A bright round tube runs along the front edge of each side shelf of a gas grill. Its outer end is open, at hip height, where people walk past. Design the piece that closes it.

- The tube is 304 stainless, 32 mm outside with a 1 mm wall, cut square and mirror polished.
- Datum: the tube's cut end. The heads of the shelf's end screws stand 19.5 mm beyond it, and the closure must not stand out further.
- No edge or step that can catch skin or clothing; the joint should not show.
- It must keep rain out and stay on when knocked.
- Outdoors all year.
- Two shelves a grill: 40,000 a year.

An invisible joint rules out a push-in plug, which would leave a seam and could be knocked out. The closure is welded on and polished together with the tube, so it uses the same metal: 304 stainless, 1 mm thick, drawn as a cup and trimmed.

Its outside is 32 mm, so wall meets wall edge to edge. The first 4 mm are straight, which gives the weld and the polishing wheel a plain cylinder to work on. From there a 12 mm outside radius leads to a small flat, 8 mm across.

The total depth is 16 mm, 3.5 mm short of the screw heads. The large radius leaves nothing to catch on and lets the sheet draw without a sharp corner.

The model, in CadQuery:

```python
"""Trim dome."""

import cadquery as cq

WALL = 1
TRIM_D = 32
BEND_R = 11  # inside radius

R = TRIM_D / 2
FLAT_R = R - WALL - BEND_R  # flat middle of the dome

result = (
    cq.Workplane("XZ")
    .moveTo(0, -R)
    .lineTo(FLAT_R, -R)
    .tangentArcPoint((R, -FLAT_R), relative=False)
    .lineTo(R, 0)
    .lineTo(R - WALL, 0)
    .lineTo(R - WALL, -FLAT_R)
    .tangentArcPoint((FLAT_R, -R + WALL), relative=False)
    .lineTo(0, -R + WALL)
    .close()
    .revolve(360, (0, 0, 0), (0, 1, 0))
)
```
